Design the sprung contact that grips a busway bar. Two face each other on one copper strap, and a box has four such pairs, so 12,000 pieces a year.

Measure down from the strap's mounting face. The strap is 12 mm wide and 2 mm thick, hangs to 25 mm, and has two 3 mm rivets at 10 and 19 mm. The bar is 6 mm thick, in line with the strap, and its edge starts at 42.5 mm, or at 35 mm for the earth pair. Nothing may reach below 65 mm. At assembly the finished pair passes down through an opening 12.8 mm square.

Each of the three phase pairs carries 30 A continuously, and every pair should press on its bar with about 30 N. It must find the bar even if it arrives a millimetre off centre, and still grip after repeated plugging. Air is dry and indoor.

It has to conduct and stay springy, so it is phosphor bronze, silver-plated. With 12,000 alike a year, a progressive die pays.

The leaf is a 12 mm strip, 1.2 mm thick. Below the strap it bows out, comes in to grip at about 49 mm, about 6 mm past the edge of a phase bar and more at the earth bar, and flares out again at the tip to catch an off-centre bar. A free pair stands about 3.2 mm apart, so a 6 mm bar bends each leaf 1.4 mm.

The lower rivet is 30 mm from the grip. With I = 1.73 mm⁴ and E = 110 GPa, 3EIδ/L³ gives 30 N. At the 3.1 mm rivet hole the stress is about 420 MPa, so the strip must be spring-hard, and bends are kept to a 3 mm radius on the middle line.

Two leaves give 21 mm² at the holes, or 1.4 A/mm². The flared tips measure about 11.4 mm across and pass the opening.

The part in build123d (millimetres):

```python
"""Finger leaf."""

from build123d import *

FINGER_RIVETS = (-10, -19)
FINGER_T = 1.2
BAR_W = 12
BAR_T = 2


def bent(points, t, radius=None):
    """Section of a bent strip, from the corners of its middle line."""
    with BuildSketch() as section:
        with BuildLine():
            FilletPolyline(*points, radius=radius or 1.5 * t)
        trace(line_width=t)
    return section.sketch


x = (BAR_T + FINGER_T) / 2
with BuildPart() as leaf:
    with BuildSketch(Plane.XZ):
        add(bent([(x, -4), (x, -27), (x + 3, -33), (x + 0.5, -49), (x + 3.5, -56)], FINGER_T, 2.5 * FINGER_T))
    extrude(amount=BAR_W / 2, both=True)
    with Locations(*[Pos(Z=z) * Rot(Y=90) for z in FINGER_RIVETS]):
        Hole(1.55)

result = leaf.part
```
